Design the piece that takes torque from a strain wave gear's flexspline to the output side of a powered elbow. The peak is 12 N m.

Heights run along the axis from the lower face of the output bearing's inner ring, which is 40 mm in bore, 45.3 mm outside and 5 mm high.

- Above: the flexspline seats at 6.5 mm. It has an 11 mm bore, a 23 mm boss and six M3 clearance holes on a 17 mm circle.
- Around: the fixed housing leaves 47.8 mm of diameter up to height 6.7.
- Below: an output hub touches the ring at height 0. It has a 23.5 mm register 2.4 mm deep and nine M3 clearance holes on a 32 mm circle, six every 60° and three midway between them at 120°.
- Centre: a 4 × 9 × 4 mm ball bearing for the motor shaft, from height 3 to 7.

Hub and new piece together must clamp the ring. Quantity: 150 a year.

Everything here is concentric, so it is turned from 7075-T6 bar and then drilled on the mill. The ring's bore, the hub's register, the flexspline's pilot and the shaft bearing's seat are all turned diameters on one axis.

The flange hangs in the bearing by a lip 1.2 mm thick and 43.2 mm across, which lies on 1.6 mm of the ring. Its underside stops 0.2 mm above the hub. That gap lets the screws squeeze the ring instead of closing metal on metal. The lip's top, at 6.2 mm, stays 0.5 mm below the housing.

The plate is 6 mm thick where the nine hub screws enter, so each has up to 6 mm of thread. The flexspline's screws are the harder case: 12 N m at 8.5 mm radius, shared by six, is 235 N each. Their holes run down through the spigot and give 8.5 mm of thread.

The part in CadQuery (millimetres):

```python
"""Elbow output flange. The lower face of the bearing's inner ring lies at z = 3, so every z here is 3 more than the height in the brief."""

import cadquery as cq

LEAD_IN = 0.3
SLIP = 0.04
RING_Z, RING_W, RING_LAND, CLAMP_GAP = 3, 5, 1.6, 0.2  # crossed roller bearing: its place, width, the land that clamps each ring, and the gap left for the screws to draw
LIP_Z = 9.2
GEAR_TOP = 20.5  # top of the circular spline
FLEX_BORE = 11
SPIGOT_H = 2
JOURNAL_OD = 9
JOURNAL_Z = 6
JOURNAL_STOP = 7.4
JOURNAL_SEAT = JOURNAL_OD + 0.01  # the outer rings slide in; the inner ones are pressed on the shaft
LINK_SCREWS = 6
HUB_SCREWS = 3

# short strain wave set, size 14
BORE, LENGTH = 40, 11
BOSS, BOSS_PCD, BOSS_N = 23, 17, 6
LINK_PCD = 32

RING_TOP = RING_Z + RING_W
lip = BORE + 2 * RING_LAND
flex_z = GEAR_TOP - LENGTH
spigot = BOSS_PCD + 6.5 - SLIP

# Hangs in the output bearing by its lip, clear of the hub, so that their screws clamp the inner ring.
# Carries the flexspline on a pilot, and seats the rotor's front bearing.
foot, under, pilot, seat = RING_Z - SPIGOT_H, RING_Z + CLAMP_GAP, flex_z + 2, BORE - 0.01
pilot_od = FLEX_BORE - SLIP

profile = [
    (JOURNAL_STOP / 2, foot),
    (spigot / 2 - LEAD_IN, foot),
    (spigot / 2, foot + LEAD_IN),
    (spigot / 2, under),
    (seat / 2 - LEAD_IN, under),
    (seat / 2, under + LEAD_IN),
    (seat / 2, RING_TOP),
    (lip / 2, RING_TOP),
    (lip / 2, LIP_Z),
    (BOSS / 2, LIP_Z),
    (BOSS / 2, flex_z),
    (pilot_od / 2, flex_z),
    (pilot_od / 2, pilot - 0.2),
    (pilot_od / 2 - 0.2, pilot),
    (JOURNAL_SEAT / 2 + LEAD_IN, pilot),
    (JOURNAL_SEAT / 2, pilot - LEAD_IN),
    (JOURNAL_SEAT / 2, JOURNAL_Z),
    (JOURNAL_STOP / 2, JOURNAL_Z),
]

flange = cq.Workplane("XZ").polyline(profile).close().revolve(360, (0, 0), (0, 1))

# threads stand at their major diameter
result = (
    flange.copyWorkplane(cq.Workplane("XY", origin=(0, 0, flex_z)))
    .polarArray(LINK_PCD / 2, 0, 360, LINK_SCREWS)
    .hole(3)
    .polarArray(LINK_PCD / 2, 180 / LINK_SCREWS, 360, HUB_SCREWS)
    .hole(3)
    .polarArray(BOSS_PCD / 2, 0, 360, BOSS_N)
    .hole(3)
)
```
